This is the structural member that holds a camera head's tilt drive above and outboard of its turntable. Datum: pan axis, floor z = 0, y negative outboard.

- Foot: sits on a plate at z = 78 with M4 screws from below at (±14.75, -47) and (±14.75, -65), and 3 mm dowels at (±14.75, -56).
- Top: the tilt plate bolts to a vertical plane at y = -75, with M4 screws at x = ±14.75, z = 150 and 168, and dowels at z = 159.
- A cover shell around it leans 20 degrees outward. Its outside passes y = -73 at z = 66 and is 80 mm wide. From z = 91 to 127, the inside of its wall toward the camera runs parallel to that face, 29.9 mm inboard of it along y; below z = 91 the shell is open toward the pan axis.
- The tilt motor's housing begins above z = 174.
- A ribbon of five leads, 11.7 x 3.5 mm, must run from foot to top, protected, and be laid in from the side.
- The camera pulls 40 N up or down at y = +3. The picture must not sag visibly.

150 are needed each year.

Foot and top are offset, so the beam leans at the shell's 20 degrees. I mill it from one block of 6061: a bolted elbow would add joints exactly where stiffness matters.

It is a channel, 40 mm wide and 22 mm deep, open toward the camera. The slot is 19 mm wide and 18.6 mm deep, so the ribbon goes in on edge from the side. In the middle it widens to 32 mm to save mass, leaving 4 mm ribs and a 3.5 mm web. That is the weakest section: 40 N at 88 mm is 3.5 N m, and over 900 mm³ this gives 4 MPa. The beam bends about 0.02 degrees.

A 9 mm heel reaches inward over the inner foot screws. The top is faced vertical for the tilt plate and ends at z = 173. The side profile is cut first in the vise, and the channel then in soft jaws.

The part in CadQuery (millimetres):

```python
"""Arm beam."""

import cadquery as cq
from math import cos, radians, sin, tan

TILT_HEIGHT = 232
ARM_LEAN = 20
ARM_FOOT = (-73, 66)
DRUM_INNER = -66
SIDE_COVER = 3
SLIP = 0.04
CAP_END = -49
FLANGE_TOP = 10
PAN_SEAT = 12
CUTTER_R = 5
HUB_THICK = 7
BEAM_WIDTH, BEAM_OUTER, BEAM_INNER, BEAM_WEB, BEAM_CHANNEL = 40, 5.5, 29, 3.5, 19
BEAM_HEEL, BEAM_SHOULDER, BEAM_HEAD, BEAM_TOP = (-42, 9), 160, -87.5, 173
BEAM_RIB, BEAM_POCKET, FOOT_THREAD, TAB_THREAD = 4, (104, 136), 11, 7.5
BEAM_HOLES, FOOT_HOLES, TAB_HOLES, TAB_BOTTOM = 29.5, (-65, -56, -47), (150, 159, 168), 144  # screw, dowel, screw
TILT_PLATE_THICK = 6
DOWEL_D = 3
DOWEL_DEPTH = 6
CAMERA_THREAD = 6.35
PITCH = {2: 0.4, 3: 0.5, 4: 0.7, 6: 1, CAMERA_THREAD: 25.4 / 20}
PAN_FACE = PAN_SEAT - CAP_END
HUB_BOTTOM = PAN_FACE + FLANGE_TOP
HUB_TOP = HUB_BOTTOM + HUB_THICK
TILT_FACE = DRUM_INNER - SIDE_COVER - TILT_PLATE_THICK


def arm_y(z, depth=0):
    """The arm's outer face at height z, or a line that lies depth inboard of it."""
    return ARM_FOOT[0] + depth - (z - ARM_FOOT[1]) * tan(radians(ARM_LEAN))


def tapped_hole(body, face, points, d, depth):
    return (
        body.copyWorkplane(face)
        .pushPoints(points).hole(d, depth)
        .pushPoints(points).hole(d - PITCH[d], depth + 3 * PITCH[d])
    )


def dowel_hole(body, face, points):
    return (
        body.copyWorkplane(face)
        .pushPoints(points).hole(DOWEL_D + SLIP / 2, DOWEL_DEPTH)
        .pushPoints(points).hole(DOWEL_D - 0.2, DOWEL_DEPTH + 0.6)
    )


FOOT_SCREWS = [(side * BEAM_HOLES / 2, -y) for y in FOOT_HOLES[::2] for side in (1, -1)]
FOOT_DOWELS = [(side * BEAM_HOLES / 2, -FOOT_HOLES[1]) for side in (1, -1)]
TAB_SCREWS = [(side * BEAM_HOLES / 2, TILT_HEIGHT - z) for z in TAB_HOLES[::2] for side in (1, -1)]
TAB_DOWELS = [(side * BEAM_HOLES / 2, TILT_HEIGHT - TAB_HOLES[1]) for side in (1, -1)]
BEAM_FACE = cq.Plane((0, arm_y(HUB_TOP, BEAM_INNER), HUB_TOP), (-1, 0, 0), (0, cos(radians(ARM_LEAN)), sin(radians(ARM_LEAN))))
BEAM_DEPTH = (BEAM_INNER - BEAM_OUTER) * cos(radians(ARM_LEAN)) - BEAM_WEB


def beam_blank():
    heel_top = HUB_TOP + BEAM_HEEL[1]
    instep, notch = (arm_y(heel_top, BEAM_INNER), heel_top), (BEAM_HEAD, BEAM_SHOULDER)
    corners = cq.selectors.NearestToPointSelector((0, *instep)) + cq.selectors.NearestToPointSelector((0, *notch))
    return (
        cq.Workplane("YZ")
        .polyline([
            (arm_y(HUB_TOP, BEAM_OUTER), HUB_TOP), (BEAM_HEEL[0], HUB_TOP), (BEAM_HEEL[0], heel_top), instep,
            (arm_y(TAB_BOTTOM - 1, BEAM_INNER), TAB_BOTTOM - 1), (TILT_FACE + 1, TAB_BOTTOM + 5), (TILT_FACE + 1, BEAM_TOP),
            (BEAM_HEAD, BEAM_TOP), notch, (arm_y(BEAM_SHOULDER, BEAM_OUTER), BEAM_SHOULDER),
        ])
        .close()
        .extrude(BEAM_WIDTH / 2, both=True)
        .edges("|X").edges(corners).fillet(6.5)
    )


def beam_pocket():
    """The cable channel and its wider middle, on the beam's inner face."""
    start, end = ((z - HUB_TOP) / cos(radians(ARM_LEAN)) for z in BEAM_POCKET)
    middle = (
        cq.Sketch()
        .push([(0, (start + end) / 2)])
        .rect(BEAM_WIDTH - 2 * BEAM_RIB, end - start)
        .reset()
        .vertices()
        .fillet(CUTTER_R)
    )
    floor = cq.Workplane(BEAM_FACE).workplane(offset=-BEAM_DEPTH)
    channel = floor.rect(BEAM_CHANNEL, 2 * TILT_HEIGHT).extrude(2 * BEAM_DEPTH)
    return channel.union(cq.Workplane(floor.plane).placeSketch(middle).extrude(2 * BEAM_DEPTH))


beam = beam_blank().cut(beam_pocket())
beam = beam.cut(
    cq.Workplane("XY")
    .box(BEAM_WIDTH, 10, BEAM_TOP, centered=(True, False, False))
    .translate((0, TILT_FACE, TAB_BOTTOM - 1))
)

foot = cq.Workplane(cq.Plane((0, 0, HUB_TOP), (1, 0, 0), (0, 0, -1)))
beam = tapped_hole(beam, foot, FOOT_SCREWS, 4, FOOT_THREAD)
beam = dowel_hole(beam, foot, FOOT_DOWELS)

pad = cq.Workplane(cq.Plane((0, TILT_FACE, TILT_HEIGHT), (1, 0, 0), (0, 1, 0)))
beam = tapped_hole(beam, pad, TAB_SCREWS, 4, TAB_THREAD)
beam = dowel_hole(beam, pad, TAB_DOWELS)

result = beam
```
